- A rain roof over two upright motors at the rear of a tracked saw. Both draw cooling air in through their tops.
- Datum: the hood's rear wall, the centreline and the ground.
- Motor axes are 82 mm behind the wall and 175 either side. Bodies are 144 mm square, with their tops 590 mm up.
- A ledge on the hood, its top 651 mm up, has three M6 threads 11 mm ahead of the wall: one central, two 219 mm out.
- The hood's roof starts 626 mm up at the wall and rises forward at 15°. A panel lies on it, its top 3.6 mm above the roof, and its rear edge must slide in beneath this part.
- Must come off quickly for motor service.
- Water and slurry from above. 120 a year.

The motors must breathe through a roof that sheds water. I set its underside 61 mm above their tops and let the skirts end at 594 mm, just above the motors, so air comes in from below. Eight slots of 24 × 6 mm in each side add to it.

The canopy is 536 mm wide, 19 mm past each motor inside the skirt, and reaches 182 mm behind the wall. Forward it runs 76 mm over the hood's rising roof, where the remaining gap takes the panel's edge.

It is one blank of 2 mm DC01 with six bends: a flat top, sloping borders at the rear and sides, and upright skirts. The borders stiffen the edges and turn water outward. Three planes would meet at each rear corner, which one blank can't fold, so the corners are left open for small pieces welded in. Three 6.6 mm holes meet the ledge, and three screws free the whole roof.

The part in FreeCAD (millimetres):

```python
"""Canopy. x runs forward, with the hood's rear wall at x = 157; y runs to the left from the centreline, z up from the ground."""

import math
import FreeCAD as App
import Part
from FreeCAD import Vector

SHEET = 2
CLEAR = {3: 3.4, 4: 4.5, 5: 5.5, 6: 6.6, 8: 9, 10: 11, 12: 13, 16: 17.5}
WELD_GAP = 0.1
HOOD_X = (157, 658, 743)
CANOPY_X, CANOPY_HALF, CANOPY_Z, CANOPY_BEVEL, CANOPY_CORNER = (-25, 233), 268, (594, 636, 653), 38, 26
CANOPY_SCREWS = [(168, y) for y in (-219, 0, 219)]


def mirrored(points):
    """A whole outline from its half at +y."""
    return [*points, *[(p[0], -p[1], *p[2:]) for p in reversed(points)]]


def drilled(points, d, z):
    """Round tools that reach through a wall at this height."""
    return [Part.makeCylinder(d / 2, 50, Vector(x, y, z - 25)) for x, y in points]


def polygon(points):
    """A flat face from its corners."""
    return Part.Face(Part.makePolygon([*points, points[0]]))


def folded(facets, t, seams=()):
    """Bent sheet from the facets of its outer skin, with an inside radius of t. Facets bend where they share an edge; toward the facets in seams they leave a corner weld."""
    faces = [[Vector(*p) for p in facet] for facet in (*facets, *seams)]
    middle = sum((p for face in faces for p in face), Vector()) * (1 / sum(map(len, faces)))
    normals = []
    for face in faces:
        n = sum((a.cross(b) for a, b in zip(face, face[1:] + face[:1])), Vector()).normalize()
        if n.dot(face[0] - middle) < 0:
            face.reverse()
            n = n * -1
        normals.append(n)
    walls, folds = [], {}
    for i, (face, n) in enumerate(zip(faces[: len(facets)], normals)):
        lines = []
        for a, b in zip(face, face[1:] + face[:1]):
            j = next((j for j, other in enumerate(faces) if j != i and a in other and b in other), None)
            half = 0 if j is None else math.tan(n.getAngle(normals[j]) / 2)
            back = 0 if j is None else 2 * t * half if j < len(facets) else t * half + WELD_GAP / 2
            way = (b - a).normalize()
            lines.append((a + n.cross(way) * back, way, j))
        corners = [p + u * ((q - p).cross(v).dot(n) / u.cross(v).dot(n)) for (p, u, _), (q, v, _) in zip(lines[-1:] + lines, lines)]
        walls.append(polygon(corners).extrude(n * -t))
        for (_, _, j), a, b in zip(lines, corners, corners[1:] + corners[:1]):
            if j is not None and j < len(facets):
                folds[i, j] = (a, b)
    for (i, j), (a, b) in folds.items():
        if i < j:
            way, n = (b - a).normalize(), normals[i]
            d, c = ((p - a).dot(way) for p in folds[j, i])
            start, end = a + way * max(c, 0), a + way * min(d, (b - a).Length)
            section = polygon([start, end, end - n * t, start - n * t])
            angle = math.degrees(n.getAngle(normals[j]))
            walls.append(section.revolve(a - n * (2 * t), n.cross(normals[j]), angle))
    return walls[0].multiFuse(walls[1:], 1e-5).removeSplitter()


def flipped(facet):
    return [(x, -y, z) for x, y, z in facet]


def canopy_facets():
    """The canopy's outer skin, and that of its left corner."""
    (rear, front), (hem, knee, top), wall = CANOPY_X, CANOPY_Z, HOOD_X[0] - 1
    apex, nose = (rear + CANOPY_BEVEL, CANOPY_HALF - CANOPY_BEVEL, top), (front, CANOPY_HALF - CANOPY_BEVEL, top)
    back, flank, end = (rear, CANOPY_HALF - CANOPY_CORNER, knee), (rear + CANOPY_CORNER, CANOPY_HALF, knee), (wall, CANOPY_HALF, knee)
    foot = lambda p: (*p[:2], hem)
    side = [[apex, nose, end, flank], [flank, end, foot(end), foot(flank)]]
    return [mirrored([apex, nose]), mirrored([apex, back]), mirrored([back, foot(back)]), *side, *map(flipped, side)], [[back, flank, foot(flank), foot(back)], [apex, back, flank]]


def slot(x, z, length, width):
    """An upright slot tool across the whole canopy."""
    r, h, y = width / 2, (length - width) / 2, -CANOPY_HALF - 1
    a, b = Vector(x - r, y, z - h), Vector(x - r, y, z + h)
    c, d = Vector(x + r, y, z + h), Vector(x + r, y, z - h)
    outline = Part.Wire([
        Part.LineSegment(a, b).toShape(),
        Part.Arc(b, Vector(x, y, z + h + r), c).toShape(),
        Part.LineSegment(c, d).toShape(),
        Part.Arc(d, Vector(x, y, z - h - r), a).toShape(),
    ])
    return Part.Face(outline).extrude(Vector(0, -2 * y, 0))


canopy, corner = canopy_facets()
part = folded(canopy, SHEET, corner + [flipped(f) for f in corner])
slots = [slot(73 + (i - 3.5) * 15, CANOPY_Z[0] + 19, 24, 6) for i in range(8)]
part = part.cut(slots + drilled(CANOPY_SCREWS, CLEAR[6], CANOPY_Z[2]))

result = part
Part.show(result)
```
